This gear sits on the motor shaft that turns a whole robot arm about its vertical axis. It runs in grease at up to 4,000 rpm, with hard starts and stops both ways; allow 14 N m at peak.

Measure from the shoulder of the motor shaft towards its end. The shaft is 19 mm in diameter and 27 mm long, with a 6 mm key and an M6 thread in its end. The driven gear has 134 teeth of module 1.25, at 98.75 mm centres; its rim lies from 42 to 56 mm. The ratio between the two is fixed at 134 to 24.

Motor and gear go in together through a 40 mm bore that ends at 59 mm. A fitter must be able to pull the gear off and fit it to a new motor. We need 1,200 a year.

The driven rim lies well beyond the end of the shaft, so the gear becomes a 57 mm sleeve with its teeth at the far end. The rim runs from 41 to 57 mm and covers its mate with 1 mm to spare on each side. At 32.5 mm across it passes the 40 mm bore.

At 14 N m the teeth carry 14/0.015 = 930 N, about 160 MPa at the root over 14 mm. With reversing loads and high speed that asks for hard flanks: 16MnCr5, turned, hobbed, case-hardened and ground in the bore.

A neck 24 mm across and 9 mm long, smaller than the tooth root, lets the hob run out. The sleeve over the shaft is 30 mm. Its keyway is blind, so it ends in a groove 25.5 mm across where the slotting tool runs out; 2.25 mm of wall remains there.

An M6 screw through the middle draws the gear onto the shaft. Its head is sunk in a 12 mm counterbore.

The part in FreeCAD (millimetres):

```python
"""J1 pinion."""

import FreeCAD as App
import Part
from FreeCAD import Vector
from math import acos, ceil, cos, degrees, hypot, radians, sin, tan

Z = Vector(0, 0, 1)
ORIGIN = Vector(0, 0, 0)
TURRET_DECK = 345
CENTRE_GEAR_Z = (283, 297)
BACKLASH = 0.08
J1_MODULE = 1.25
J1_PINION_TEETH = 24
KEY_RISE = {3: 1.2, 4: 1.5, 5: 2, 6: 2.5}  # DIN 6885: height over the shaft
RELIEF_WIDTH = 4

# Shaft end of the large motor
shaft, shoulder, shaft_end, key = 19, 6, 33, 6


def polar(radius, angle):
    return Vector(radius * cos(radians(angle)), radius * sin(radians(angle)), 0)


def turned(profile):
    """A profile of (radius, z), revolved about z."""
    points = [Vector(r, 0, z) for r, z in profile]
    return Part.Face(Part.makePolygon(points + points[:1])).revolve(ORIGIN, Z, 360)


def half_gap(module, teeth, r, play=BACKLASH):
    """Half the angle of the gap between 20 degree involute teeth at radius r."""
    pitch = module * teeth / 2
    base = pitch * cos(radians(20))
    involute = lambda at: degrees(tan(acos(base / at)) - acos(base / at))
    return 90 / teeth + degrees(play / 2 / pitch) - involute(pitch) + involute(max(r, base))


def tooth_gaps(module, teeth, z0, z1):
    """The gaps of a spur gear, one of them centred on +x."""
    pitch = module * teeth / 2
    base, root, tip = pitch * cos(radians(20)), pitch - 1.25 * module, pitch + module + 0.05
    half = lambda r: half_gap(module, teeth, r)
    low = max(root, base)
    flank = lambda side: [polar(r, side * half(r)) for r in (low, (low + tip) / 2, tip)]
    left, right = flank(1), flank(-1)
    foot = [polar(root, -half(root)), polar(root, half(root))] if root < base else []
    edges = [Part.Arc(*left).toShape()]
    edges += Part.makePolygon([left[2], Vector(tip + module / 4, 0, 0), right[2]]).Edges
    edges.append(Part.Arc(*right[::-1]).toShape())
    edges += Part.makePolygon([right[0], *foot, left[0]]).Edges
    gap = Part.Face(Part.Wire(edges)).extrude(Z * (z1 - z0))
    gap.translate(Z * z0)
    return [gap.rotated(ORIGIN, Z, k * 360 / teeth) for k in range(teeth)]


def keyway(bore, key, z0, z1):
    """DIN 6885 keyway of a hub, toward +x."""
    return Part.makeBox(bore / 2 + KEY_RISE[key] + 0.2, key, z1 - z0, Vector(0, -key / 2, z0))


def keyway_relief(bore, key, z):
    """The groove that the slotting tool runs out in, where a keyway ends at z inside its hub."""
    d = ceil(4 * hypot(bore / 2 + KEY_RISE[key] + 0.3, key / 2)) / 2
    return Part.makeCylinder(d / 2, RELIEF_WIDTH, Vector(0, 0, z - RELIEF_WIDTH / 2))


J1_PINION_LENGTH = TURRET_DECK - shoulder - CENTRE_GEAR_Z[0] + 1


def tip_d(module, teeth):
    return module * (teeth + 2)


length, width, edge = J1_PINION_LENGTH, 16, 0.4
sleeve, stem = (30, 32), 24
socket = shaft_end - shoulder
rim = length - width
tip = tip_d(J1_MODULE, J1_PINION_TEETH) / 2

outside = [
    (sleeve[0] / 2 - edge, 0), (sleeve[0] / 2, edge),
    (sleeve[0] / 2, sleeve[1] - edge), (sleeve[0] / 2 - edge, sleeve[1]),
    (stem / 2, sleeve[1]), (stem / 2, rim),
    (tip - edge, rim), (tip, rim + edge),
    (tip, length - edge), (tip - edge, length),
]
bore = [
    (shaft / 2 + edge, 0), (shaft / 2, edge), (shaft / 2, socket + 4),
    (6.6 / 2, socket + 4), (6.6 / 2, length - 7),
    (12 / 2, length - 7), (12 / 2, length - edge), (12 / 2 + edge, length),
]

piece = turned(outside + bore[::-1])
piece = piece.cut(keyway_relief(shaft, key, socket))
piece = piece.cut(tooth_gaps(J1_MODULE, J1_PINION_TEETH, rim, length))
piece = piece.cut(keyway(shaft, key, 0, socket))

result = piece
Part.show(result)
```
